Design the metal carrier body for a 2.5-inch drive in a server bay; 40,000 a year. Axes: x from the divider at its left, y from the rack ears' face, z from its own underside.

The drive (69.85 x 100.45 x 15, long edges chamfered 0.4, 0.15 kg) sits at x = 1.1 to 70.95, y = 24 to 124.45. Its M3 side holes, 2.5 bore, are at y = 33.85 and 110.45, 3 above its base. It goes in without tools. Plugging takes 45 N.

A plastic front screws on at x = 8.3 and 49.5, z = 8.4. Its rear face is at y = 14.5, with a 0.15 mm spring strip between. Its vent spans x = 11.5 to 46.3, z = 2.7 to 14.

A plastic strip lies against the right side at x = 73.8, on 2.3 mm posts at y/z = 21/11.1, 118/11.1 and 72.15/3.6. It carries two arms that peg the drive's right-hand holes and click behind this part's wall 4.4 nearer the middle.

Upper carriers enter over ledges at their sides, which reach in to x = 2.7 at the left and x = 77.7 at the right. The backplane is at y = 128.5, the next carrier at z = 17.2.

Forty thousand a year justify a progressive die, and 0.6 mm galvanised steel leaves the width for arms and strip. The pan is a channel, 73.5 mm wide and 15.8 mm high, with a front wall.

Two pins lanced from the left wall enter the drive's holes by 1.3 mm. The inside is wide enough to lay the drive in to the right of the pins and slide it on. If the pins alone take the 45 N, each bends under 22.5 x 0.85 = 19 Nmm on 0.48 mm³, or 40 MPa.

The right wall has two slots for the arms to reach through and click into, and three holes for the strip's posts. The front wall is cut out at the vent. At the left screw a flap from the side wall overlaps the front wall, so one screw ties both.

At the rear a 10 mm wide ski rises 1.5 mm and lifts the carrier on to each left-hand ledge. At the right the strip, whose end tapers likewise, rides on the ledges.

The part in OpenSCAD (millimetres):

```openscad
// Tray pan.

$fn = 96;
eps = 0.01;

function middle(v) = (v[0] + v[1]) / 2;

T = 1;
PLAY = 0.2;
BAY = 81.4;
TRAY_X = [0.3, BAY - T - 0.3];
TRAY_H = 16.8;
BLOCK_Y = [13, 14.5];
MID = TRAY_H / 2;
PAN_T = 0.6;
PAN_H = 15.8;
PAN_WALL = 73.8;
PAN_END = 124.5;
EMI_T = 0.15;
// the tray's rear end tapers
LEAD_IN = 3.3;
LEAD_RISE = 1.5;
BLOCK_SCREWS = [8.3, 49.5];
VENT_X = [11.5, 46.3];
VENT_Z = [2.7, 14];
STAKE_Y = [21, 118];
ARM_L = 32;
PEG_SLOT = [-2.3, 4.4];
PEG_SEAT = 2.4;
PIPE_Z = [8.75, 13.45];
DRIVE_Y = [24, 124.45];
DRIVE_Z = [PAN_T, PAN_T + 15];
// SFF-8201 side holes
PEG_Y = [DRIVE_Y[1] - 90.6, DRIVE_Y[1] - 14];
PEG_Z = PAN_T + 3;
ARM_Y = [PEG_Y[0] + ARM_L, PEG_Y[1] - ARM_L];
STAKES = [for (y = STAKE_Y) [y, middle(PIPE_Z)], [middle(ARM_Y), PEG_Z]];
TRAY_SCREWS = [for (i = [0, 1]) [BLOCK_SCREWS[i], BLOCK_Y[1] + EMI_T + (2 - i) * PAN_T, MID]];
DRIVE_PIN = [2.2, 1.8]; // width, length

module plan(z) translate([0, 0, z]) children();

module front(y) translate([0, y, 0]) rotate([90, 0, 0]) children();

module side(x) translate([x, 0, 0]) rotate([90, 0, 90]) children();

function about(middle, size) = [middle - size / 2, middle + size / 2];

// A box between two values on each axis.
module block(x, y, z)
    translate([min(x), min(y), min(z)])
        cube([max(x) - min(x), max(y) - min(y), max(z) - min(z)]);

function unit(v) = v / norm(v);
function normal(v) = [-v.y, v.x];

// Arc round a corner, at an offset to the left of a mid-line of radius r.
function bend(here, corner, ahead, off, r) =
    let (
        a = unit(corner - here),
        b = unit(ahead - corner),
        turn = atan2(cross(a, b), a * b),
        q = sign(turn) * r,
        centre = corner - a * q * tan(turn / 2) + normal(a) * q,
        steps = ceil($fn / 4)
    )
    [for (i = [0 : steps])
        let (w = turn * i / steps)
        centre + (normal(a) * cos(w) - a * sin(w)) * (off - q)];

// One face of the sheet.
function face(p, off, r) =
    let (n = len(p) - 1)
    [
        p[0] + normal(unit(p[1] - p[0])) * off,
        for (i = [1 : n - 1]) each bend(p[i - 1], p[i], p[i + 1], off, r),
        p[n] + normal(unit(p[n] - p[n - 1])) * off
    ];

// Sheet folded along the mid-line through the points.
module fold(points, length, t = PAN_T, r = PAN_T) {
    // the two faces of the sheet, one drawn forwards and the other back
    there = face(points, t / 2, r + t / 2);
    back = face(points, -t / 2, r + t / 2);
    linear_extrude(length)
        polygon(concat(there, [for (i = [len(back) - 1 : -1 : 0]) back[i]]));
}

mid = PAN_T / 2;
left = TRAY_X[0] + PAN_T / 2;
right = PAN_WALL - PAN_T / 2;
wall = BLOCK_Y[1] + EMI_T + PAN_T / 2;
tie = wall + PAN_T + 0.02;
chamfer = 2;

module sheets() {
    difference() {
        front(PAN_END)
            fold([[left, PAN_H], [left, mid], [right, mid], [right, PAN_H]], PAN_END - wall - 2);
        side(0)
            linear_extrude(PAN_WALL + 1)
                polygon([
                    [PAN_END - chamfer - eps, PAN_H + eps],
                    [PAN_END + eps, PAN_H + eps],
                    [PAN_END + eps, PAN_H - chamfer - eps]
                ]);
    }
    side(left + 1.6)
        fold([[wall + 4, mid], [wall, mid], [wall, DRIVE_Z[1] - 0.4]], right - left - 3.2);
    // a screw ties the left wall to the front one
    plan(2.2)
        fold([[left, wall + 4], [left, tie], [VENT_X[0], tie]], 13);
    // rides up on the left-hand ledges
    side(left + 0.9)
        fold([[PAN_END - 1, mid], [PAN_END + 0.6, mid], [PAN_END + LEAD_IN, mid + LEAD_RISE]], 10);
}

difference() {
    sheets();

    block(VENT_X, about(wall, 1), VENT_Z);
    for (place = TRAY_SCREWS)
        translate(place) rotate([90, 0, 0]) cylinder(d = 2.4, h = 8, center = true);
    for (i = [0, 1])
        block(about(right, 1), PEG_Y[i] * [1, 1] + (1 - 2 * i) * PEG_SLOT, about(PEG_Z, PEG_SEAT + PLAY));
    side(PAN_WALL - 4)
        for (p = STAKES) translate(p) cylinder(d = 2.5, h = 4 + eps);
    for (y = PEG_Y)
        block(about(left, PAN_T + 2 * eps), about(y, DRIVE_PIN[0]), [PEG_Z, PEG_Z + DRIVE_PIN[1]]);
}

// pins lanced from the left wall and bent inwards
for (y = PEG_Y)
    block([left, left + DRIVE_PIN[1]], about(y, DRIVE_PIN[0]), about(PEG_Z, PAN_T));
```
